Background: a robot's sliding bumper needs a stiff backing for its rubber. There is one at each end of the robot, so 400 a year.

Datum: the centre of the base, with this bumper toward −y.

- The base cover is 480 × 564 mm with 60 mm corners. The bumper wraps its end and both corners without touching it.
- Rubber, 8 mm thick and 38 mm high, is bonded outside. Its middle is 44 mm above the floor.
- A steel rib, 4 mm thick and 15 mm deep, is welded behind the upper edge, along the end and round the corners. Its outline is 0.5 mm outside the cover's.
- Two guide pins are welded on at x ±70, mid-height, with 6 mm spigots 1.5 mm long.
- At the end of its travel, the bumper takes 308 N between the pins, the wheels' push at peak torque.
- The cover's edge above is 65 mm from the floor.
- Wet floors; shoes and chair legs.

The backing is a strip that follows the cover, so I laser cut it flat from 2 mm DC01, about 573 mm long, and roll its two corners to 60.5 mm inside. That keeps it 0.5 mm off the cover and tight against the rib for welding. DC01 rolls and welds easily; paint goes on after welding. The laser leaves sharp edges, and a hand meets them under the base, so they are broken by 0.3 mm all round the outline, on both faces. That is done while the strip is flat, since the rib later covers part of the upper edge. The program notes the break but doesn't draw it.

It is 38 mm high, like the rubber, and its top at 63 mm passes 2 mm under the cover's edge. Straight tails run 10 mm past each corner, to y −212.

Alone, the strip would be too weak: 308 × 140 / 4 = 10.8 N m between the pins on 25 mm³ is about 430 MPa, above this steel's least yield of 140. The rib's 150 mm³ brings it to 72 MPa, so the strip can stay thin.

Two 6.2 mm holes locate the pins. Their spigots end 0.5 mm below the outer face, which leaves room for a plug weld under the rubber.

The part in build123d (millimetres):

```python
"""Bumper carrier. z = 0 is at its mid-height, 44 mm above the floor."""

from build123d import *

BASE_W, BASE_D, BASE_R = 480, 564, 60
BUMPER_H = 38
CARRIER_T = 2
CARRIER_GAP = 0.5
CARRIER_END = 212
CARRIER_Y = BASE_D / 2 + CARRIER_GAP
BUMPER_PIN_X = 70
BUMPER_SPIGOT = 6
EDGE_BREAK = 0.3  # all round the outline, on both faces, before rolling; not drawn
RIGHT = (1, 0, 0)
BACK = (0, 1, 0)


def strip(points, t, r):
    """The section of sheet t thick, bent to inside radius r along this middle line."""
    with BuildSketch(mode=Mode.PRIVATE) as section:
        with BuildLine() as middle:
            FilletPolyline(*points, radius=r + t / 2)
        trace(middle.line, line_width=t)
    return section.sketch


def bumper_line(off, end):
    """The front of the base and its two corners, this far outside the cover, ending this far before the centre of the base."""
    x, y = BASE_W / 2 + off, BASE_D / 2 + off
    return [(-x, -end), (-x, -y), (x, -y), (x, -end)]


with BuildPart() as carrier:
    with BuildSketch():
        add(strip(bumper_line(CARRIER_GAP + CARRIER_T / 2, CARRIER_END), CARRIER_T, BASE_R + CARRIER_GAP))
    extrude(amount=BUMPER_H / 2, both=True)
    with Locations(*[Plane((s * BUMPER_PIN_X, -CARRIER_Y, 0), RIGHT, BACK) for s in (1, -1)]):
        Hole((BUMPER_SPIGOT + 0.2) / 2, CARRIER_T)

result = carrier.part
```
